Two identical covers close the sides of a robot's elbow fork, one on each side. Each needs a seal against coolant, to IP67.

From the centre of the larger round end, in mm:
- Cover outline: the taut line round radius 63 at (0, 0) and radius 58 at (0, −162).
- Cover rim about 4 wide; land on the arm 6.5 wide.
- Eight M4 edge screws at (±46, 36), (±55.7, −45), (±53.6, −115) and (±41.2, −192.7), on 11 mm bosses.
- Two M4 screws inside the rim at (9, −72) and (40, −72), on 11 mm posts. Their heads are outside the cover, so water can follow their holes inward.
- The faces close to 0.4 apart.

On one side a belt runs inside the cover, 7 or more above the joint face. On the other, moving cables lie across the joint face from about (−12, −148) to (−23, −75), and pass through it again near the centre. Quantity: 800 a year, one type for both sides.

Ten screws pierce the joint, and two of them stand well inside the rim. The edge is simple: a 5 mm band covers the 4 mm cover rim, and 10 mm eyes surround the edge screws.

The two inner screws need sealing as well, because coolant can run down from their heads to the joint between the posts. Loose washers could do it, but they could be forgotten or slip while the cover goes on. Here each post has a 10 mm eye held by a tongue 6 mm wide. One tongue joins the two posts, and the next runs from (40, −72) into the edge band. One piece then places every seal.

It is cut from 0.5 mm NBR sheet, squeezed to 0.4 mm. The two covers are identical, so the same part serves both sides of the arm, and its inner eyes show which way round it goes.

The model, in CadQuery:

```python
"""Cheek gasket."""

import math
import cadquery as cq

GASKET_SHEET = 0.5
CLEARANCE = {3: 3.4, 4: 4.5, 5: 5.5, 6: 6.6, 8: 9, 10: 11}
CHEEK = [(0, 0, 63), (0, -162, 58)]


def polar(r, angle):
    return r * math.cos(math.radians(angle)), r * math.sin(math.radians(angle))


def mirrored(spots):
    return [(s * x, y) for x, y in spots for s in (-1, 1)]


CHEEK_SPOTS = mirrored([polar(58.4, 38), (55.7, -45), (53.6, -115), (41.2, -192.7)])
CHEEK_POSTS = [(9, -72), (40, -72)]


def outline(circles, inset=0.0):
    """The taut line round circles (x, y, radius), anticlockwise; a negative radius is a hollow."""
    round_ = [(x, y, r - inset) for x, y, r in circles]
    runs = []
    for (px, py, r), (qx, qy, s) in zip(round_, round_[1:] + round_[:1]):
        dx, dy = qx - px, qy - py
        ox, oy = polar(1, math.degrees(math.atan2(dy, dx) + math.asin((r - s) / math.hypot(dx, dy))) - 90)
        runs.append(((px + ox * r, py + oy * r), (qx + ox * s, qy + oy * s)))
    wire = cq.Workplane("XY").moveTo(*runs[0][0])
    for (_, b), (c, _) in zip(runs, runs[1:] + runs[:1]):
        wire = wire.lineTo(*b).tangentArcPoint(c, relative=False)
    return wire.close()


circles = CHEEK
land = 5
spots = CHEEK_SPOTS
size = 4
posts = [(CHEEK_POSTS[0], CHEEK_POSTS[1]), (CHEEK_POSTS[1], (57, CHEEK_POSTS[1][1]))]

bolts = cq.Workplane("XY").pushPoints(spots + [p for p, _ in posts])

opening = (
    outline(circles, land)
    .extrude(GASKET_SHEET)
    .cut(bolts.circle(size + 1).extrude(GASKET_SHEET))
)
for (x, y), (root, _) in posts:
    rib = (
        cq.Workplane("XY")
        .center((x + root) / 2, y)
        .slot2D(root - x + 2 * 3, 2 * 3)
        .extrude(GASKET_SHEET)
    )
    opening = opening.cut(rib)

result = (
    outline(circles)
    .extrude(GASKET_SHEET)
    .cut(bolts.circle(CLEARANCE[size] / 2).extrude(GASKET_SHEET))
    .cut(opening)
)
```
